- Middle housing of a hollow-shaft robot joint. It holds the motor's stator and the front rotor bearing, and carries the gear. Heights run from its rear end.
- Rear neighbour: 75 mm spigot, 2 long; six M2.5 screws from 0° and a 2 mm dowel at 200°, on a 65.5 mm circle.
- Stator: 60 mm across, from 4 to 16.5; windings 56.4 across, up to 21. A 2 mm pin at 270° on a 60.6 mm circle stops it turning, with its leads at the rear neighbour's window. Its heat leaves through this part.
- Bearing 37 × 7 from 23.5, pushed forward with 120 N; shaft seal 35 × 4 from 31.5.
- Gear brim: 65 mm bore, 80 outside, seated at 22. Its thin tube, 46.5 inside, rises round the bearing and flexes by 0.26.
- From the front, on a 74 mm circle of 32 equal places: 8 M2 screws at every fourth place, none midway in every second gap between them, and 20 M3 at the rest. Up to 80 N each from the payload. The M3 hold the joint to its host, whose bore takes the 80 mm outside, h7.
- Bearing true to the gear's pilot within 0.012 mm.
- Low mass; 2,000 a year, no casting dies.

The bearing must run true to the gear, so one piece carries both seats. It is turned from 6061 bar, which needs no die and conducts the stator's heat, and then drilled, tapped and anodised.

The stator is bonded in a 60.05 mm bore against a shoulder at 16.5. Above the windings a 3 mm deck closes the motor room and carries the 64.99 mm spigot for the gear. The bearing sits in a 40 mm boss that reaches up inside the gear's tube with about 3 mm to spare all round. A lip in front of the bearing takes the 120 N, and a snap ring groove behind it keeps the bearing in.

The screws on the 74 mm circle get blind threads 7 mm deep in an 11 mm flange. Below that flange the outside drops to 71 mm over 7.5 mm, which saves 22 g. The rear screws still have 1.5 mm of wall on both sides.

The part in CadQuery (millimetres):

```python
"""Front housing."""

import math
import cadquery as cq

BODY_D = 80  # h7, the host's pilot
COVER_H = 13.5
MAIN_H = 19
FRONT_H = 22
WAIST_D, WAIST_FROM, WAIST_H = 71, 3.5, 7.5
EDGE = 0.3  # edge break and lead-in
PILOT = 0.01  # taken off the spigot that centres the gear, which is gauged to its mate
BOND = 0.05  # glue line, on the diameter
Z_MAIN = COVER_H
Z_FRONT = Z_MAIN + MAIN_H
TAP_DEPTH = 7
MOUNT_PCD, MOUNT_PLACES = 74, 32
_mount = [(k + 0.5) * 360 / MOUNT_PLACES for k in range(MOUNT_PLACES)]
RING_SCREW_ANGLES = _mount[1::4]
BRIM_SCREW_ANGLES = _mount[3::8]
MOUNT_ANGLES = [a for a in _mount if a not in RING_SCREW_ANGLES + BRIM_SCREW_ANGLES]
FLEX_SEAT_D = 65  # pilot on the front housing
STATOR_D = 60
STACK_H = 12.5
STATOR_RIM = 1.8
Z_STACK = 36.5
STATOR_PIN_PCD, STATOR_PIN_ANGLE, STATOR_PIN_DEPTH = 60.6, 270, 6.2  # a pin between stack and housing turns the leads to their window
WINDING_D = STATOR_D - 2 * STATOR_RIM
BEARING_D = 37
BEARING_W = 7
BEARING_LIP_D = 32
SHAFT_SEAL_D = 35
SHAFT_SEAL_W = 4
Z_FRONT_BEARING = 56
Z_SHAFT_SEAL = Z_FRONT_BEARING + BEARING_W + 1
SNAP_GROOVE_D = 38.2
SNAP_T = 0.8
JOINT_D, JOINT_H = 75, 2  # the main housing's spigot in the front housing, and its bore
Z_CEILING, FRONT_SPIGOT_H, FRONT_BOSS_D = 54.5, 3, 40
HOUSING_PCD = 65.5
HOUSING_SCREW_ANGLES = [60 * k for k in range(6)]
DOWEL_D = 2
DOWEL_L = 6
DOWEL_ANGLE = 200
DOWEL_DEPTH = DOWEL_L / 2 + 0.5  # both holes are blind, so the pin is shut in


def circle_points(pcd, angles):
    return [(pcd / 2 * math.cos(math.radians(a)), pcd / 2 * math.sin(math.radians(a))) for a in angles]


def half_section(outside, inside):
    """Sketch of a turned piece. Both lists rise, as (diameter, z); a third number chamfers that corner, or rounds it if negative."""
    corners = outside + inside[::-1]
    points = [cq.Vector(c[0] / 2, c[1]) for c in corners]
    sketch = cq.Workplane("XZ")
    for i, corner in enumerate(corners):
        size = corner[2] if len(corner) == 3 else 0
        point, before, after = points[i], points[i - 1], points[(i + 1) % len(points)]
        # all corners are square, so a radius and a chamfer take the same length off each side
        start = point + (before - point).normalized() * abs(size)
        end = point + (after - point).normalized() * abs(size)
        sketch = sketch.lineTo(start.x, start.y) if i else sketch.moveTo(start.x, start.y)
        if size > 0:
            sketch = sketch.lineTo(end.x, end.y)
        elif size < 0:
            sketch = sketch.tangentArcPoint((end.x, end.y), relative=False)
    return sketch.close()


def front_housing_section():
    waist_top, deck, ceiling = WAIST_FROM + WAIST_H, FRONT_H + FRONT_SPIGOT_H, Z_CEILING - Z_FRONT
    shoulder, bearing, seal = Z_STACK + STACK_H - Z_FRONT, Z_FRONT_BEARING - Z_FRONT, Z_SHAFT_SEAL - Z_FRONT
    top, room, groove = seal + SHAFT_SEAL_W + EDGE, WINDING_D + 2, bearing - SNAP_T - 0.05
    outside = [(BODY_D, 0, EDGE), (BODY_D, WAIST_FROM, EDGE), (WAIST_D, WAIST_FROM), (WAIST_D, waist_top), (BODY_D, waist_top, EDGE), (BODY_D, FRONT_H, EDGE),
               (FLEX_SEAT_D - PILOT, FRONT_H), (FLEX_SEAT_D - PILOT, deck, EDGE), (FRONT_BOSS_D, deck, -1), (FRONT_BOSS_D, top, EDGE)]
    inside = [(JOINT_D, 0, EDGE), (JOINT_D, JOINT_H), (STATOR_D + BOND, JOINT_H, EDGE), (STATOR_D + BOND, shoulder), (room, shoulder), (room, ceiling, -0.8),
              (BEARING_D, ceiling, 0.2), (BEARING_D, groove), (SNAP_GROOVE_D, groove), (SNAP_GROOVE_D, bearing), (BEARING_D, bearing),
              (BEARING_D, bearing + BEARING_W), (BEARING_LIP_D, bearing + BEARING_W), (BEARING_LIP_D, seal), (SHAFT_SEAL_D, seal), (SHAFT_SEAL_D, top, EDGE)]
    return outside, inside


housing = half_section(*front_housing_section()).revolve(360, (0, 0, 0), (0, 1, 0))

front = cq.Workplane("XY", origin=(0, 0, FRONT_H))
for size, angles in ((3, MOUNT_ANGLES), (2, RING_SCREW_ANGLES)):
    housing = housing.cut(front.pushPoints(circle_points(MOUNT_PCD, angles)).circle(size / 2).extrude(-TAP_DEPTH))

joint = cq.Workplane("XY", origin=(0, 0, JOINT_H))
for size, depth, pcd, angles in (
    (2.5, TAP_DEPTH, HOUSING_PCD, HOUSING_SCREW_ANGLES),
    (DOWEL_D, DOWEL_DEPTH, HOUSING_PCD, [DOWEL_ANGLE]),
    (DOWEL_D, STATOR_PIN_DEPTH, STATOR_PIN_PCD, [STATOR_PIN_ANGLE]),
):
    # a fresh workplane per pattern keeps each set of holes its own tool
    housing = housing.cut(cq.Workplane(joint.plane).pushPoints(circle_points(pcd, angles)).circle(size / 2).extrude(depth))

result = housing
```
